Driven by a toothed belt at up to 14 turns a second, this shaft turns a camera head's bronze worm wheel and must hold the head still when power is off; 240 are needed a year. The wheel has 50 teeth of module 1, throated to a 26 mm radius at a centre distance of 34 mm, for a right-hand worm of one start and 18 mm pitch diameter; from the wheel's middle along the shaft, 608 bearings (8 × 22 × 7) lie at -27 to -20 and at 23 to 30 mm, and a pulley with an 8 mm bore and a set screw lies at 34 to 50 mm. The shaft goes in endways through a 22 mm bore, runs in grease, and takes 200 N of thrust at the wheel's peak of 5 N m.

One start on 18 mm gives a lead angle of atan(3.14 / 56.5) = 3.2°. That is below the friction angle of greased steel on bronze, about 5°, so at rest the head can't drive the worm backward.

I turn and thread it from C45 bar in one piece with its journals, so the thread runs true to the bearings. The steel can be induction hardened; then mainly the bronze wears. Polished flanks keep friction low enough for a small motor.

The thread is 20 mm long. The wheel's 26 mm throat radius meets the worm's tips over 2 × √(26² - 24²) = 20 mm, so more length would hardly touch. At 20 mm across, it passes the 22 mm bore.

The bearing seats are 8.005 mm, ground, and tight in the turning inner rings. Shoulders of 12 mm carry the thrust into those rings without touching the outer ones. The pulley end is 7.98 mm, so the pulley slides on, and a flat 3.5 mm from the axis takes its set screw.

The part in CadQuery (millimetres):

```python
"""Worm. Single start, right hand; at z = 0 its groove faces +x."""

import math
import cadquery as cq

FIT = 0.01  # the bearing seats are half of this over 8 mm, which makes them tight in the turning inner rings


def tan(degrees):
    return math.tan(math.radians(degrees))


WORM_D = 18
WORM_L = 20
MODULE = 1
PRESSURE_ANGLE = 20
LEAD = math.pi * MODULE
WORM_BEARING_XS = (-27, 23)
PULLEY_L = 16
PULLEY_X = 34
WORM_END, WORM_FLAT, WORM_SEAT = PULLEY_X + PULLEY_L, 3.5, 8 + FIT / 2
WORM_OUT = [(7, WORM_BEARING_XS[0]), (WORM_SEAT, WORM_BEARING_XS[0] + 0.5), (WORM_SEAT, WORM_BEARING_XS[0] + 7), (12, WORM_BEARING_XS[0] + 7), (12, -WORM_L / 2 - 4), (WORM_D + 2 * MODULE, -WORM_L / 2),
            (WORM_D + 2 * MODULE, WORM_L / 2), (12, WORM_L / 2 + 4), (12, WORM_BEARING_XS[1]), (WORM_SEAT, WORM_BEARING_XS[1]), (WORM_SEAT, WORM_BEARING_XS[1] + 7),
            (7.98, WORM_BEARING_XS[1] + 8), (7.98, WORM_END - 0.5), (7, WORM_END)]
WORM_ROOT_W = LEAD / 2 - 2.5 * MODULE * tan(PRESSURE_ANGLE)


def turned(outside, bore=None):
    """A body about z from its outside and its bore, each (diameter, z) with z rising."""
    bore = bore or [(0, outside[0][1]), (0, outside[-1][1])]
    points = [(d / 2, z) for d, z in [*outside, *reversed(bore)]]
    return cq.Workplane("XZ").polyline(points).close().revolve(360, (0, 0, 0), (0, 1, 0))


root, deep = WORM_D / 2 - 1.25 * MODULE, 2.5 * MODULE
mouth = WORM_ROOT_W / 2 + deep * tan(PRESSURE_ANGLE)
helix = cq.Workplane(obj=cq.Wire.makeHelix(LEAD, LEAD, WORM_D / 2))
turn = (
    cq.Workplane("XZ")
    .polyline([(root, -WORM_ROOT_W / 2), (root + deep, -mouth), (root + deep, mouth), (root, WORM_ROOT_W / 2)])
    .close()
    .sweep(helix, isFrenet=True)
)

worm = turned(WORM_OUT).rotate((0, 0, 0), (0, 0, 1), 45)
for k in range(-5, 5):
    worm = worm.cut(turn.translate((0, 0, k * LEAD)))
worm = worm.cut(
    cq.Workplane("XY")
    .box(2, 8, PULLEY_L, centered=(False, True, False))
    .translate((WORM_FLAT, 0, PULLEY_X + 1))
)  # for the pulley's set screw

result = worm
```
